Balls of 40 mm roll down a spiral ramp round a column, and this part takes them from the ramp's end and drops them into the base. The user plugs it in by hand.

Coordinates: z from the table, x and y from the base's centre. The column stands at (0, 22.5), 39.3 mm across. The ramp is a half-round trough of 22 mm radius on a path radius of 45; it ends at 208 degrees from +x, with its rim at z 171.9, and needs support there. The drop is at (0, −22.5). The base's top, at z 139, has a tapered seat there, 48.2 mm at the mouth and narrowing 1.5 degrees a side, open below, with three crush ribs that stand 0.2 proud in it, and a round notch, 4.8 wide and 3 deep, at (−14.8, −42.8). A guide tube of 44.2 mm bore begins at z 128. Behind the drop a claw, 10 mm wide, swings up to z 128. Balls arrive rolling and must not jump out. 50,000 a year.

From 208 degrees to the drop at 270 there are 62 degrees of turn. I continue the 22 mm trough over them, but at a pitch of 100 mm, a slope of about 19 degrees, so the balls keep moving into the drop.

The trough runs into a tube that fits the tapered seat and ends at z 129. Its throat is 43.7 mm there, a little under the guide's 44.2, so a ball meets no ledge on its way down. The claw passes only 1 mm under that edge, so a notch at the back gives it more room.

An upright rib, 4 mm across at its foot, enters the base's notch and sets the angle. Two lugs at the upper end reach under the ramp's flange and floor, 0.55 mm below them, and catch the ramp if it sags.

Rolling balls press outward in the turn, so the wall is solid, its rim rises, and a three-lobed tab stands above it to z 176.8. It's moulded in ABS, 1.9 mm thick.

The model, in CadQuery:

```python
"""Funnel."""

import math
import cadquery as cq

PASSAGE_R = 22  # trough and chute are 44 clear, the funnel's throat 43.7
DRAFT, SHUT_OFF = 0.6, 3  # draft on walls, and where the mould shuts steel on steel
CONE_R = 81
BASE_TOP = 139
PATH_R, PITCH = 45, 75  # the balls' path round the column
COLUMN_Y, DROP_Y = PATH_R / 2, -PATH_R / 2
POST_TOP = 170.5
JOINT_ANGLE = 28  # where the sections meet, and half a turn on
COLUMN_R = 19.7
COLUMN_CLEAR_R = COLUMN_R + 0.25
TROUGH_WALL = 1.9
RIM_R = 71.8
JOINT_GAP = 0.4
JOINT_STOCK = 3
RIM_TAB_H, RIM_TAB_SWEEP, FLOOR_TAB_W, FLOOR_TAB_SWEEP, TAB_PLAY = 2.8, 3.6, 8, 4.5, 0.25  # lugs that carry the end of the section above
FUNNEL_PITCH, FUNNEL_DRAFT, FUNNEL_R, FUNNEL_RIM_R, FUNNEL_SEAT = 100, 1.5, 24, 28.4, 10
LUG_DROP = 0.3
FUNNEL_RIM = [(-75, 173), (-36, 170.6), (32, 179)]  # x, height of the rim's top
RIB_ANGLE, RIB_AT, RIB_LEAN, RIB_D, RIB_SEAT = 234, 25.1, 0.9, 4, 3
GUARD_ANGLE, GUARD_LOBES = 226.5, [(-6.5, 167.5, 7), (-1, 166.5, 10.3), (7.5, 167.5, 7)]  # along the rim, height, radius
CLAW_SLOT, CLAW_TOP = 13, 135.5  # room for the gate's claws
GUIDE_TOP = 128


def tan(degrees):
    return math.tan(math.radians(degrees))


def polar(r, degrees, about=(0, 0)):
    return about[0] + r * math.cos(math.radians(degrees)), about[1] + r * math.sin(math.radians(degrees))


def root_d(tip_d, length, draft=DRAFT):
    return tip_d + 2 * length * tan(draft)


def oblong(x0, x1, y0, y1):
    return cq.Workplane("XZ").moveTo((x0 + x1) / 2, (y0 + y1) / 2).rect(x1 - x0, y1 - y0)


def funnel_cone(grow, z0, z1):
    """The funnel's tube, round the drop."""
    r0, r1 = (FUNNEL_R + grow + (z - BASE_TOP) * tan(FUNNEL_DRAFT) for z in (z0, z1))
    return cq.Workplane(obj=cq.Solid.makeCone(r0, r1, z1 - z0, cq.Vector(0, DROP_Y, z0)))


def claw_notch():
    y0, y1 = DROP_Y + PASSAGE_R - 4, DROP_Y + FUNNEL_R + 3
    return (
        cq.Workplane(origin=(0, (y0 + y1) / 2, GUIDE_TOP - 1))
        .rect(CLAW_SLOT + 1, y1 - y0)
        .extrude(CLAW_TOP - GUIDE_TOP + 1, taper=3)
    )


def swept(section, start, end, z, pitch=PITCH):
    """A radial section, drawn as (radius, height), screwed down round the column; at angle 0 its zero lies at z."""
    rise = pitch * (end - start) / 360
    helix = cq.Wire.makeHelix(pitch, rise, PATH_R, lefthand=True)
    solid = section.sweep(helix, isFrenet=True)
    return solid.rotate((0, 0, 0), (0, 0, 1), end).translate((0, 0, z - pitch * end / 360))


def before_start(rim, depth=45):
    """A slab before the radial plane at angle 0, which leans back below the rim."""
    return (
        cq.Workplane()
        .box(RIM_R + 5 - 10, 10 + JOINT_GAP / 2, 2 * depth, centered=False)
        .translate((10, -10, -depth))
        .rotate((0, 0, 0), (1, 0, 0), -SHUT_OFF)
        .translate((0, 0, rim))
    )


def joint_lugs(rim, drop=0):
    """Two lugs across the start of a section, under flange and floor; their roots end flush with it."""
    under, outer = rim - drop - TROUGH_WALL, PATH_R + PASSAGE_R + TROUGH_WALL
    floor, half, ahead = under - PASSAGE_R, FLOOR_TAB_W / 2, -1.2
    return (
        swept(oblong(outer - 0.9, RIM_R - 0.2, -RIM_TAB_H, 1.2), -JOINT_STOCK, RIM_TAB_SWEEP, under)
        .union(swept(oblong(PATH_R - half, PATH_R + half, -1.7, 0.7), -JOINT_STOCK, ahead + FLOOR_TAB_SWEEP, floor))
        .cut(before_start(rim))
        .union(swept(oblong(outer + 0.2, RIM_R - 0.4, 0.2 - RIM_TAB_H, -TAB_PLAY), -RIM_TAB_SWEEP, 1, under))
        .union(swept(oblong(PATH_R - half + 0.2, PATH_R + half - 0.2, -1.6, -TAB_PLAY), ahead - FLOOR_TAB_SWEEP, 0, floor))
    )


RAMP_RIM = 1.4  # height of the ramp's rim over POST_TOP, where the funnel takes over
FUNNEL_START = JOINT_ANGLE + 180
FUNNEL_RIM_Z = POST_TOP + RAMP_RIM


def funnel_place(part, angle=FUNNEL_START):
    return part.rotate((0, 0, 0), (0, 0, 1), angle).translate((0, COLUMN_Y, 0))


def u_section(r, height, slope):
    """A filled half round with drafted sides, round the balls' path."""
    x, y = polar(r, -slope)
    out = x + (height - y) * tan(slope)
    return (
        cq.Workplane("XZ", origin=(PATH_R, 0, 0))
        .moveTo(-x, y)
        .threePointArc((0, -r), (x, y))
        .lineTo(out, height)
        .lineTo(-out, height)
        .close()
    )


def funnel_body(wall, lead=0, bottom=BASE_TOP - FUNNEL_SEAT):
    """Trough and tube, filled: wall = 0 is the inside."""
    section = u_section(PASSAGE_R + wall, 30 - wall, FUNNEL_DRAFT)
    trough = swept(section, -lead, 270 - FUNNEL_START, FUNNEL_RIM_Z, FUNNEL_PITCH)
    return funnel_place(trough).union(funnel_cone(wall - TROUGH_WALL, bottom, 204 - wall))


def under_funnel_rim(lift):
    (x0, z0), middle, (x1, z1) = [(x, z + lift) for x, z in FUNNEL_RIM]
    return (
        cq.Workplane("XZ")
        .moveTo(x0, z0)
        .threePointArc(middle, (x1, z1))
        .lineTo(x1 + 1, z1)
        .lineTo(x1 + 1, 0)
        .lineTo(x0 - 1, 0)
        .lineTo(x0 - 1, z0)
        .close()
        .extrude(CONE_R, both=True)
    )


def funnel_guard():
    """The three-lobed tab that keeps balls from jumping the rim."""
    inner, outer, root = PATH_R + PASSAGE_R + 0.5, PATH_R + PASSAGE_R + 2.3, POST_TOP - 0.5
    guard = cq.Workplane("YZ", origin=(PATH_R, 0, 0))
    for along, z, r in GUARD_LOBES:
        guard = guard.moveTo(along, z).circle(r).extrude(PATH_R)
    lean, foot = 10 * tan(2), cq.Vector(0, 0, root)
    ring = cq.Workplane(obj=cq.Solid.makeCone(outer, outer - lean, 10, foot)).cut(
        cq.Workplane(obj=cq.Solid.makeCone(inner + 0.35 - lean, inner + 0.35, 10, foot))
    )
    return funnel_place(guard.intersect(ring), GUARD_ANGLE)


# the flange's outline: round the column, then round the drop, with a fillet between
column, drop = (0, COLUMN_Y), (0, DROP_Y)
flange_r, fillet_r = RIM_R + 0.3, 60
to_column, to_drop = flange_r + fillet_r, FUNNEL_RIM_R + fillet_r
fillet_angle = 270 - math.degrees(math.acos((PATH_R**2 + to_column**2 - to_drop**2) / (2 * PATH_R * to_column)))
fillet_x, fillet_y = polar(to_column, fillet_angle, column)
drop_angle = math.degrees(math.atan2(fillet_y - DROP_Y, fillet_x))

plan = (
    cq.Workplane(origin=(0, 0, POST_TOP - 5))
    .moveTo(*column)
    .lineTo(*polar(flange_r, FUNNEL_START, column))
    .threePointArc(polar(flange_r, (FUNNEL_START + fillet_angle) / 2, column), polar(flange_r, fillet_angle, column))
    .tangentArcPoint(polar(FUNNEL_RIM_R, drop_angle, drop), relative=False)
    .threePointArc((FUNNEL_RIM_R, DROP_Y), (0, DROP_Y + FUNNEL_RIM_R))
    .close()
    .extrude(20)
    .cut(cq.Workplane(origin=(0, COLUMN_Y, POST_TOP - 5)).circle(COLUMN_CLEAR_R).extrude(20))
)

rib = (
    cq.Workplane(origin=(*polar(RIB_AT, RIB_ANGLE, drop), BASE_TOP - RIB_SEAT))
    .circle(RIB_D / 2)
    .workplane(offset=40)
    .center(*polar(RIB_LEAN, RIB_ANGLE))
    .circle(root_d(RIB_D, 40) / 2)
    .loft()
)

funnel = (
    plan.cut(under_funnel_rim(-TROUGH_WALL))
    .union(funnel_body(TROUGH_WALL, JOINT_STOCK))
    .cut(funnel_place(before_start(FUNNEL_RIM_Z)))
    .union(rib)
    .intersect(under_funnel_rim(0))
    .union(funnel_place(joint_lugs(FUNNEL_RIM_Z, LUG_DROP)))
    .union(funnel_guard())
    .cut(funnel_body(0, JOINT_STOCK + 0.5, GUIDE_TOP - 2))
    .cut(claw_notch())
)

result = funnel
```
